The output fuse of a control transformer is pressed in from the front and held at both ends. We need the contact that grips one end and also keeps the fuse from sliding out lengthwise.

The fuse is 38.1 mm long, with 10.3 mm caps, each 9.5 mm long. Take the contact's centre on its brass strip as datum. The fuse's axis lies 13.5 mm above the strip, and the two contacts stand 26.2 mm apart, so the fuse's end is 5.95 mm outward of the datum. The strip has a 2.1 mm hole at the datum.

The plastic bay is 18.5 mm wide, and its end wall is 7.5 mm outward of the datum.

It carries 380/120 = 3.17 A continuously in a 40 °C cabinet with some oil mist and condensation. Each fuse end should go in and out with 5 to 40 N. Two go into each of 20,000 units a year, so 40,000.

Gripping and end-stopping are combined in one piece of 0.8 mm phosphor bronze, blanked, formed and tinned. Bronze conducts well and is springy enough for the leaves.

Two leaves, 6.5 mm wide, curve round the cap. Their throat is 9.4 mm, so each springs out a further 0.44 mm as the 10.3 mm cap passes. Lips flared at 35° guide it in. Grip is estimated at 12 to 18 N a leaf. The stress as a cap passes is estimated at 500 MPa, which is high for bronze; both are to be tested.

An ear on each leg turns in behind the fuse's end, 6.5 mm from the centre. That leaves 0.55 mm at each end of the fuse. Even when it lies against one stop, 6.2 mm of either clip's width stays on its cap. The ears are 2.4 mm apart, so they do not tie the legs together.

Bends have an inside radius of at least 1.6 mm, two thicknesses, to avoid cracks. The foot has a 2.1 mm rivet hole and is soldered to the strip.

The part in CadQuery (millimetres):

```python
"""Stop clip. A clip with two ears that stop the end of the secondary fuse."""

from math import cos, radians, sin
import cadquery as cq

CEILING = 21
RIVET_HOLE = 2.1
FUSE_D = 10.3
FUSE_Z = 34.5
SPRING_T = 0.8
SPRING_R = 1.6
CLIP_L = 6.5
WRAP, FLARE, LAND, LIP = 14, 35, 0.9, 1.8
EAR_AT, EAR_LOW, EAR_NECK, EAR_TOP, EAR_TIP, EAR_X = 6.5, 6.5, 10, 18.5, 1, (1.2, 5.2)


def sind(angle):
    return sin(radians(angle))


def cosd(angle):
    return cos(radians(angle))


OUTSIDE_R = SPRING_R + SPRING_T
CLIP_HALF = FUSE_D / 2 * cosd(WRAP) - LAND * sind(WRAP) - OUTSIDE_R * (1 - cosd(WRAP))
CLIP_LEG = FUSE_Z - CEILING - OUTSIDE_R - (FUSE_D / 2 + OUTSIDE_R) * sind(WRAP) - LAND * cosd(WRAP)
CLIP_PATH = [(CLIP_HALF - SPRING_R, 90, SPRING_R), (CLIP_LEG, -WRAP, SPRING_R), (LAND, 2 * WRAP, FUSE_D / 2),
             (LAND, -WRAP - FLARE, SPRING_R), (LIP, 0, 0)]
EAR_ROOT = CLIP_HALF - SPRING_R
EAR_PATH = [(EAR_AT - SPRING_R, 90, SPRING_R), (EAR_ROOT - EAR_X[0], 0, 0)]


def bent(path, thickness, width, plane):
    """A strip that lies on the plane's x axis and follows a path of flats and bends."""
    x, y, way = 0, thickness, 0
    left, right = [(x, y)], [(x, y - thickness)]
    for flat, turn, radius in path:
        x, y = x + flat * cosd(way), y + flat * sind(way)
        left.append((x, y))
        right.append((x + thickness * sind(way), y - thickness * cosd(way)))
        if turn:
            # the radius is negative in a bend to the right
            r = radius if turn > 0 else -(radius + thickness)
            cx, cy = x - r * sind(way), y + r * cosd(way)
            for angle in (way + turn / 2, way + turn):
                x, y = cx + r * sind(angle), cy - r * cosd(angle)
                left.append((x, y))
                right.append((x + thickness * sind(angle), y - thickness * cosd(angle)))
            way += turn

    # each side is a flat, then a bend and a flat in turn
    right.reverse()
    strip = cq.Workplane(plane).moveTo(*left[0]).lineTo(*left[1])
    for i in range(2, len(left), 3):
        strip = strip.threePointArc(left[i], left[i + 1]).lineTo(*left[i + 2])
    strip = strip.lineTo(*right[0]).lineTo(*right[1])
    for i in range(2, len(right), 3):
        strip = strip.threePointArc(right[i], right[i + 1]).lineTo(*right[i + 2])
    return strip.close().extrude(width / 2, both=True)


def two_leaves(path, width):
    return (
        bent(path, SPRING_T, width, "XZ")
        .mirror("YZ", union=True)
        .faces("<Z").workplane(origin=(0, 0, 0))
        .hole(RIVET_HOLE)
    )


def make_fuse_clip():
    """Holder 10x38: the leaves close on a 10.3 cap, with 12 to 18 N each."""
    return two_leaves(CLIP_PATH, CLIP_L)


EAR = [(EAR_X[0], EAR_NECK), (EAR_ROOT, EAR_NECK), (EAR_ROOT, FUSE_Z - CEILING), (EAR_X[1], EAR_TOP - EAR_TIP),
       (EAR_X[1] - EAR_TIP, EAR_TOP), (EAR_X[0], FUSE_Z - CEILING + EAR_TIP)]

leg = cq.Plane(origin=(CLIP_HALF + SPRING_T, 0, (EAR_LOW + EAR_NECK) / 2), xDir=(0, 1, 0), normal=(0, 0, 1))
ear = cq.Workplane("XZ", origin=(0, EAR_AT, 0)).polyline(EAR).close().extrude(-SPRING_T)
clip = (
    bent(EAR_PATH, SPRING_T, EAR_NECK - EAR_LOW, leg)
    .union(ear)
    .mirror("YZ", union=True)
    .union(make_fuse_clip())
)

result = clip
```
